A 345 g classroom rover rolls on two of these, each carrying a tyre and turned by a motor unit's shaft. Take the shaft's outer end as datum. The shaft has a 25-tooth spline, 5.9 mm over the tips and 5.4 mm at the roots, which runs back 3.8 mm to a fixed nose 12.6 mm across; a 2.9 mm tapping screw enters its end. The silicone tyre is 3.6 mm wide with a free bore of 65.8 mm. It is to sit stretched on a 67 mm seat, with its middle within 1 mm of the datum, and must not walk off sideways. Pupils fix trims with four 4.8 mm pegs on a 32 mm circle. The shaft gives up to 0.35 N m, and a hand may push sideways with 20 N. Use is indoors. We need 20,000 a year.

The tyre needs a groove, and a groove round a rim normally needs slides in the mould. Here each face has twelve lugs, 1.4 mm high and 8 degrees long, and the two sets are staggered by 15 degrees. Every lug has open space opposite, so a two-part mould with a stepped parting forms the groove. At 20,000 a year, moulded ABS suits.

The hub reaches 3.4 mm over the spline and stops 0.4 mm short of the fixed nose. At 0.35 N m the spline's flanks carry 125 N on about 18 mm², or 7 MPa, which ABS bears easily. The bore is 0.04 mm wider on the radius at its mouth, so it starts easily and ends snug.

The web is 2 mm thick. Gussets run out from the hub, and ribs join the peg bosses to the rim against the sideways push. Four toothed windows take out about 2 g.

The part in CadQuery (millimetres):

```python
"""Wheel."""

import math
import cadquery as cq

RIM_D = 67
RIM_T = 1.7
TYRE_W = 3.6
WEB_T, WEB_TOP = 2, 1.6
WHEEL_MID = WEB_TOP - WEB_T / 2
LUGS, LUG_ARC, LUG_H, LUG_T = 12, 8, 1.4, 0.9
WINDOWS, WINDOW_AT, WINDOW_TEETH, WINDOW_ROOT, WINDOW_TIP = 4, 21.3, 8, 8.5, 9.7
PEG_HOLE_D, PEG_HOLE_AT, PEG_BOSS_D = 4.8, 16, 7.2
WHEEL_RIB_W, WHEEL_RIB_H, GUSSET_H = 1.2, 1.7, 2.7
HUB_D, HUB_L = 9.4, 3.4
SPLINE_TEETH, SPLINE_D, SPLINE_ROOT, SPLINE_PLAY = 25, 5.9, 5.4, 0.01  # 25-tooth standard servo spline
WHEEL_SCREW = (2.9, 8)


def post(d, z0, z1, at=((0, 0),), draft=0):
    """Round bosses or holes of diameter d at z0, to z1; they narrow by the draft."""
    return cq.Workplane("XY", origin=(0, 0, z0)).pushPoints(at).circle(d / 2).extrude(z1 - z0, taper=draft)


def turned(points, degrees=360):
    """A profile of (radius, z) revolved about z."""
    return cq.Workplane("XZ").polyline(points).close().revolve(degrees, (0, 0), (0, 1))


def polar(r, degrees):
    return r * math.cos(math.radians(degrees)), r * math.sin(math.radians(degrees))


def toothed_ring(count, root, tip, root_share, tip_share):
    """Straight-flanked teeth; the shares are of the pitch, at the tooth's foot and at its tip."""
    corners = ((root, -root_share), (tip, -tip_share), (tip, tip_share), (root, root_share))
    return [polar(radius, (k + share / 2) * 360 / count) for k in range(count) for radius, share in corners]


def spline(z, play=0):
    points = toothed_ring(SPLINE_TEETH, SPLINE_ROOT / 2 + play, SPLINE_D / 2 + play, 0.75, 0.25)
    return cq.Wire.makePolygon([cq.Vector(x, y, z) for x, y in points], close=True)


def lug_angles(side):
    """The lugs of the two faces take turns, so that a two-plate mould forms the tyre's groove."""
    return [(k + (side > 0) / 2) * 360 / LUGS for k in range(LUGS)]


web_foot, rim = WEB_TOP - WEB_T, RIM_D / 2
window = (
    cq.Workplane("XY", origin=(0, 0, web_foot))
    .polyline(toothed_ring(WINDOW_TEETH, WINDOW_ROOT, WINDOW_TIP, 0.65, 0.35))
    .close()
    .extrude(WEB_T)
    .edges("|Z")
    .fillet(0.6)
    .translate((WINDOW_AT, 0, 0))
)
spokes = [(k + 0.5) * 360 / WINDOWS for k in range(WINDOWS)]
pegs = [polar(PEG_HOLE_AT, angle) for angle in spokes]

wheel = (
    post(RIM_D - RIM_T, web_foot, WEB_TOP)
    .union(post(HUB_D, web_foot, -HUB_L, draft=2))
    .union(post(HUB_D, WEB_TOP, WHEEL_MID + TYRE_W / 2 + LUG_T, draft=2))
)
wheel = wheel.edges(
    cq.selectors.BoxSelector((-HUB_D, -HUB_D, web_foot - 0.1), (HUB_D, HUB_D, WEB_TOP + 0.1), boundingbox=True)
).fillet(0.8)

for side in (-1, 1):
    edge, face, core = WHEEL_MID + side * TYRE_W / 2, WHEEL_MID + side * (TYRE_W / 2 + LUG_T), rim - RIM_T / 2
    wheel = wheel.union(
        turned([(rim - RIM_T, WHEEL_MID), (rim, WHEEL_MID), (rim - 0.05, face), (rim - RIM_T + 0.1, face)])
    )
    lug = turned(
        [(core, WHEEL_MID), (rim, WHEEL_MID), (rim + 0.04, edge), (rim + LUG_H, edge), (rim + LUG_H, face), (core, face)],
        LUG_ARC,
    )
    for angle in lug_angles(side):
        wheel = wheel.union(lug.rotate((0, 0, 0), (0, 0, 1), angle - LUG_ARC / 2))

ribs = (
    cq.Workplane("XY", origin=(0, 0, web_foot))
    .polarArray((PEG_HOLE_AT + rim - 1) / 2, spokes[0], 360, WINDOWS)
    .rect(rim - 1 - PEG_HOLE_AT, WHEEL_RIB_W)
    .extrude(-WHEEL_RIB_H)
)
wheel = wheel.union(ribs).union(post(PEG_BOSS_D, web_foot, web_foot - WHEEL_RIB_H, pegs))

# gussets from the hub to each boss and toward each window
for angles, reach, height in (
    (spokes, PEG_HOLE_AT - PEG_BOSS_D / 2 + 0.5, WHEEL_RIB_H - 0.2),
    ([a + spokes[0] for a in spokes], WINDOW_AT - WINDOW_TIP - 0.5, 0.3),
):
    gusset = (
        cq.Workplane("XZ")
        .polyline([
            (HUB_D / 2 - 0.6, WHEEL_MID),
            (reach, WHEEL_MID),
            (reach, web_foot - height),
            (HUB_D / 2 - 0.6, web_foot - GUSSET_H),
        ])
        .close()
        .extrude(WHEEL_RIB_W / 2, both=True)
    )
    for angle in angles:
        wheel = wheel.union(gusset.rotate((0, 0, 0), (0, 0, 1), angle))

for k in range(WINDOWS):
    wheel = wheel.cut(window.rotate((0, 0, 0), (0, 0, 1), k * 360 / WINDOWS))

wheel = (
    wheel.cut(post(PEG_HOLE_D, web_foot - WHEEL_RIB_H, WEB_TOP, pegs))
    .cut(cq.Workplane(obj=cq.Solid.makeLoft([spline(-HUB_L, SPLINE_PLAY + 0.04), spline(0, SPLINE_PLAY)], True)))
    .cut(post(SPLINE_D + 0.5, -HUB_L, 0.55 - HUB_L, draft=45))
    .cut(post(HUB_D - 3.2, WEB_TOP, WEB_TOP + HUB_L, draft=-2))
    .cut(post(WHEEL_SCREW[0] + 0.3, 0, WEB_TOP))
)

result = wheel
```
